- What it does: takes a servo's lead from a flooded pocket into the dry hull of a robotic fish, watertight, and comes out again with servo and lead in one piece.
- Wall: printed resin, 6 mm thick give or take 0.3 mm, with a smooth 12 mm bore, which opens to 12.8 mm over the first 1.2 mm on the wet side. The part goes in from the wet side.
- Wet side: 9.5 mm free to each side of the bore's axis. On one side a ledge 1.5 mm high stands 6.5 mm from the axis; the lead must not twist.
- Dry side: 8 mm free beyond the wall.
- Lead: three cores of 1.2 mm, side by side. Its plug, 8.3 x 5 mm over the key, stays on as the part goes in and comes out, and passes the bore.
- Pressure from the wet side: 0.15 bar in use, 0.2 bar in test.
- Quantity: 40 a year.

Water can creep along a lead inside its insulation, so a gland squeezed round the outside isn't enough. The cores are bared and potted in epoxy, in a cup 7 mm wide and 12.5 mm deep. The cup opens to the wet side, so pressure pushes the epoxy onto its floor, where a 4 mm hole lets the cores on. The plug doesn't pass this hole, so it is fitted once the cores are through.

The bush is turned from 6061-T6 and anodised. Its 11.9 mm body has a groove for a 1.5 mm O-ring, squeezed to 1.15 mm in the wall's bore.

A 14.5 mm flange bears on the wet side. On the dry side a groove takes a 12 mm circlip, 6.5 mm from the flange. That leaves 0.5 mm over the nominal wall for a shim, chosen to suit the wall as printed.

A flat on the flange, 6.3 mm from the axis, lies against the ledge and stops the bush from turning. The bush ends 6.5 mm beyond the wall.

CAD program (build123d, mm):

```python
"""Lead bush. The flange bears on z = 0, on the wet side; the cup opens that way too."""

from build123d import *

SEAL_PLAY = 0.1
SMALL_GLAND = 1.15
SMALL_GROOVE = 2
LEAD_BORE = 12
LEAD_WALL = 6
LEAD_BUSH_L = 14
LEAD_FLANGE_D = 14.5
LEAD_FLANGE_T = 1.5
LEAD_WAY_D = 4
LEAD_FLAT = 6.3  # a flat on the flange lies against a ledge, so that the lead is never twisted
LEAD_SHIM = (12, 18, 0.5)  # DIN 988, under the circlip; 0.2 to 0.8 thick, chosen to suit the wall as printed
LEAD_GROOVE_Z, LEAD_GRIP = -2, LEAD_WALL + LEAD_SHIM[2]
POTTING_D, POTTING_L = 7, 12.5
CIRCLIP_GROOVE_D = 11.5
CIRCLIP_GROOVE_W = 1.1


def turned(points):
    """The half section of a round piece, from (diameter, z) corners."""
    return Face(Wire.make_polygon([(d / 2, 0, z) for d, z in points]))


def block(xs, ys, zs):
    return Solid.make_box(abs(xs[1] - xs[0]), abs(ys[1] - ys[0]), abs(zs[1] - zs[0]), Plane((min(xs), min(ys), min(zs))))


def about(middle, size):
    return middle - size / 2, middle + size / 2


body, floor, tip, cup = LEAD_BORE - SEAL_PLAY, LEAD_BORE - 2 * SMALL_GLAND, LEAD_FLANGE_T - LEAD_BUSH_L, LEAD_FLANGE_T - POTTING_L
ring, clip = (LEAD_GROOVE_Z, LEAD_GROOVE_Z - SMALL_GROOVE), (-LEAD_GRIP, -LEAD_GRIP - CIRCLIP_GROOVE_W)
with BuildPart() as bush:
    revolve(turned([(POTTING_D, LEAD_FLANGE_T), (LEAD_FLANGE_D, LEAD_FLANGE_T), (LEAD_FLANGE_D, 0), (body, 0),
                    (body, ring[0]), (floor, ring[0]), (floor, ring[1]), (body, ring[1]),
                    (body, clip[0]), (CIRCLIP_GROOVE_D, clip[0]), (CIRCLIP_GROOVE_D, clip[1]), (body, clip[1]),
                    (body, tip + 1.5), (body - 1.6, tip), (LEAD_WAY_D, tip), (LEAD_WAY_D, cup), (POTTING_D, cup)]), Axis.Z)
    add(block((-LEAD_FLANGE_D, -LEAD_FLAT), about(0, LEAD_FLANGE_D), (0, LEAD_FLANGE_T)), mode=Mode.SUBTRACT)

result = bush.part
```
